Two parallel steel rods, 9.25 mm square with centres 19.0 mm apart, slide lengthwise in an air-driven escapement. One may go in only when the other is fully out. This loose piece between them enforces that.

It slides crosswise in a coated aluminium slot, 7.06 wide and 9.32 high. Each rod has one notch in its inner flank, 1.4 deep with 45° ramps. With the rod fully out, the notch runs from 3.05 ahead of the slot's centre to 4.2 behind it, measured at the flank. We want 0.8 mm of engagement and about 0.25 mm of lash before the ramp meets the piece.

The held rod pulls with up to 81 N at 10 bar while the other rubs past. The fitter drops the piece in from above with grease, and can't be expected to check which way round it goes. 1,000 a year.

The length does the locking. The gap between the rods is 9.75, so a piece 10.55 long always has 0.8 mm in the notches.

Each end has a flat nose 4 wide with 45° sides that match the ramps, so the load spreads over faces rather than edges. At the flank the engaged part is 5.6 wide, which leaves 0.25 of lash at the front ramp. The nose rubs on about 31 mm², so 81 N gives 2.6 MPa.

It is milled from O1 tool steel, hardened through to 58 HRC and ground all round, since its length and width set the lock's timing. Corners are rounded to 0.4 so that they don't dig into a passing rod. It is 7 wide and 9.05 high, free in the slot. A 3 mm hole through the middle stores grease. The piece is symmetrical and works any way round.

The part in CadQuery (millimetres):

```python
"""Lock shuttle. It fits any way round."""

import math
import cadquery as cq

MOUTH = 0.15  # break on the mouths of plain holes
LEAD = 0.3  # chamfer round the top and bottom faces
ROD_PITCH = 19.0
SQUARE = 9.25
LOCK_TRAVEL = 0.9
LOCK_PLAY = 0.05  # between the shuttle and each rod
RAMP_ANGLE = 45
RAMP_RUN = 1 / math.tan(math.radians(RAMP_ANGLE))  # along the rod, for each mm of depth
RAMP_EDGE_R = 0.4
LOCK_BITE = LOCK_TRAVEL - 2 * LOCK_PLAY
SHUTTLE_L, SHUTTLE_W, SHUTTLE_H, SHUTTLE_NOSE = ROD_PITCH - SQUARE + LOCK_BITE, 7, 9.05, 4
GREASE_D = 3  # grease pocket through the shuttle


def shuttle_corners():
    """The shuttle's plan, clockwise from its rear side."""
    x, y, nose = SHUTTLE_L / 2, SHUTTLE_W / 2, SHUTTLE_NOSE / 2
    side = x - (y - nose) / RAMP_RUN
    half = [(-side, y), (side, y), (x, nose), (x, -nose)]
    return half + [(-u, -v) for u, v in half]


shuttle = (
    cq.Workplane("XY")
    .polyline(shuttle_corners())
    .close()
    .extrude(SHUTTLE_H)
    .edges("|Z")
    .fillet(RAMP_EDGE_R)
    .faces("|Z")
    .edges()
    .chamfer(LEAD)
)
shuttle = (
    shuttle.faces(">Z")
    .workplane(origin=(0, 0, SHUTTLE_H))
    .hole(GREASE_D)
    .faces("|Z")
    .edges("%CIRCLE")
    .edges(cq.selectors.RadiusNthSelector(-1))
    .chamfer(MOUTH)
)

result = shuttle
```
